- Job: hold down the outer ring of a robot joint's main bearing, and give the robot's bracket a flat face.
- Datum: the housing's front face, 90 mm across; heights run outward.
- The bearing ring is 76 mm across and stands 2.5 mm proud, with a shim on it, nominally 0.2 mm, that is chosen at assembly 0.04 mm thicker than the gap measured over the ring. Its seal starts inside 71 mm and must not be touched.
- A 66 mm output flange turns inside; its face is at 5 mm and must stand proud of the bracket's face.
- On an 83 mm circle the housing has M2.5 threads every 45° from 0°, M3 threads 10° to each side of them, and 4 mm dowel holes midway. The bracket's screws and dowels pass through to the last two.
- A 2 mm dowel at 61° stands 1.8 mm proud.
- Load: 150 N m of tilt lifts the bearing ring with up to 35 N/mm.
- Dusty indoor use; 1,500 a year.

The ring has to clamp a bearing and still leave a clear face for the bracket. I turn it from 7075-T6, 4 mm thick, and black anodise it. The notches and through holes are milled while a stub still holds the piece; the bearing's recess is turned afterwards.

The recess is 2.7 mm deep, matching the bearing and the nominal shim, and leaves a lip 1.3 mm thick. An exact match would only touch the bearing; the 0.04 mm by which the chosen shim overfills the gap is what clamps it. Inside 71 mm a further 0.25 mm keeps the lip off the seal. The bore of 67 mm leaves a 0.5 mm gap round the flange.

Eight M2.5 cap screws sit in notches 3 mm deep. Their 2.5 mm heads end 0.5 mm below the face, so the bracket lies flat. The notches open to the rim.

The bracket's holes are 3.2 mm for M3 and 4.1 mm for the dowels, which locate in the housing, not here. A blind hole underneath takes the 2 mm dowel and fixes the ring's angle. Only 0.8 mm of wall is left between the notches and the recess, so the lip's strength under tilt is to be tested.

CAD program (CadQuery, mm):

```python
"""Front ring."""

from math import cos, radians, sin
import cadquery as cq


class Turned:
    """A turned blank. base: the height of its underside in the product, which is the piece's own z = 0.
    outside, inside: its steps from below, each (diameter, up to height) or (diameter, up to height, lower chamfer, upper chamfer);
    a negative chamfer fills an inside corner."""

    def __init__(self, base, outside, inside):
        self.base = base
        self.outside = outside
        self.inside = inside


OUTER_D = 90
EDGE, SEAM = 0.3, 0.15  # chamfers: lead-ins, and the seams on the outside
SLIP = 0.03
CLEARANCE = {2: 2.2, 2.5: 2.7, 3: 3.2, 5: 5.2}
RING_Z = 65
FACE_Z = 69
MAIN_BEARING_Z = 59.5
MAIN_BEARING = (60, 76, 8)
OUTER_SHOULDER = 71
BEARING_SHIM_T = 0.2
SEAL_RELIEF = 0.25
MAIN_BEARING_TOP = MAIN_BEARING_Z + MAIN_BEARING[2]
CLAMP_Z = MAIN_BEARING_TOP + BEARING_SHIM_T
BOLT_R, MOUNT_OFFSET = 41.5, 10
RING_SCREW_ANGLES = range(0, 360, 45)
MOUNT_ANGLES = [a + side * MOUNT_OFFSET for a in RING_SCREW_ANGLES for side in (-1, 1)]
LOCATOR_ANGLES = [a + 22.5 for a in RING_SCREW_ANGLES]
LOCATOR_CLEAR = 4.1
NOTCH_R, NOTCH_FLARE, NOTCH_Z, NOTCH_EDGE = 2.7, 13, 66, 0.25
RING_BORE = 67
SHORT_KEY_D = 2
RING_DOWEL_ANGLE, RING_DOWEL_DEPTH = 61, 2.2  # a short dowel clocks the front ring
FRONT_RING = Turned(RING_Z, [(OUTER_D, FACE_Z, SEAM, EDGE)], [(MAIN_BEARING[1] + SLIP, CLAMP_Z), (OUTER_SHOULDER, CLAMP_Z + SEAL_RELIEF, 0, 0), (RING_BORE, FACE_Z, 0.1, EDGE)])


def polar(r, angle):
    return r * cos(radians(angle)), r * sin(radians(angle))


def circle_of(r, angles):
    return [polar(r, a) for a in angles]


def level(piece, height, down=False):
    """The workplane at a height of the product, in the piece's own coordinates."""
    return cq.Workplane(cq.Plane(origin=(0, 0, height - piece.base), xDir=(1, 0, 0), normal=(0, 0, -1 if down else 1)))


def contour(piece, inner=False):
    """(radius, z) along the outside or the bore of a blank, from below, with every outer corner chamfered."""
    steps, into = (piece.inside, 1) if inner else (piece.outside, -1)
    points, low = [], 0
    for k, (d, height, *given) in enumerate(steps):
        r, high = d / 2, height - piece.base
        rises = [into * (steps[n][0] - d) / 2 if 0 <= n < len(steps) else 1 for n in (k - 1, k + 1)]
        below, above = given or [max(0, min(EDGE, 0.6 * rise, 0.4 * (high - low))) for rise in rises]
        points += [(r + into * below, low), (r, low + abs(below))] if below else [(r, low)]
        points += [(r, high - abs(above)), (r + into * above, high)] if above else [(r, high)]
        low = high
    return points


def section(piece):
    return cq.Workplane("XZ").polyline(contour(piece) + contour(piece, inner=True)[::-1]).close()


def screw_notch(plane, r=NOTCH_R):
    """The flared notch round the ring screw on +x."""
    x, y = polar(r, 90 + NOTCH_FLARE)
    run, rise = polar(3 * NOTCH_R, NOTCH_FLARE)
    return (
        plane.moveTo(BOLT_R + x, y)
        .threePointArc((BOLT_R - r, 0), (BOLT_R + x, -y))
        .lineTo(BOLT_R + x + run, -y - rise)
        .lineTo(BOLT_R + x + run, y + rise)
        .close()
    )


ring = section(FRONT_RING).revolve(360, (0, 0, 0), (0, 1, 0))

notch = screw_notch(level(FRONT_RING, NOTCH_Z)).extrude(FACE_Z - NOTCH_Z)
notch_edge = screw_notch(level(FRONT_RING, FACE_Z - NOTCH_EDGE)).workplane(offset=NOTCH_EDGE)
notch_edge = screw_notch(notch_edge, NOTCH_R + NOTCH_EDGE).loft(ruled=True)
for angle in RING_SCREW_ANGLES:
    for tool in (notch, notch_edge):
        ring = ring.cut(tool.rotate((0, 0, 0), (0, 0, 1), angle))

ring = ring.copyWorkplane(level(FRONT_RING, FACE_Z)).pushPoints(circle_of(BOLT_R, RING_SCREW_ANGLES)).hole(CLEARANCE[2.5])
for d, angles in ((CLEARANCE[3], MOUNT_ANGLES), (LOCATOR_CLEAR, LOCATOR_ANGLES)):
    ring = ring.copyWorkplane(level(FRONT_RING, FACE_Z)).pushPoints(circle_of(BOLT_R, angles)).cskHole(d, d + 2 * EDGE, 90)

ring = (
    ring.copyWorkplane(level(FRONT_RING, RING_Z, down=True))
    .pushPoints([polar(BOLT_R, -RING_DOWEL_ANGLE)])
    .cskHole(SHORT_KEY_D + SLIP, SHORT_KEY_D + 2 * SEAM, 90, RING_DOWEL_DEPTH)
)

result = ring
```
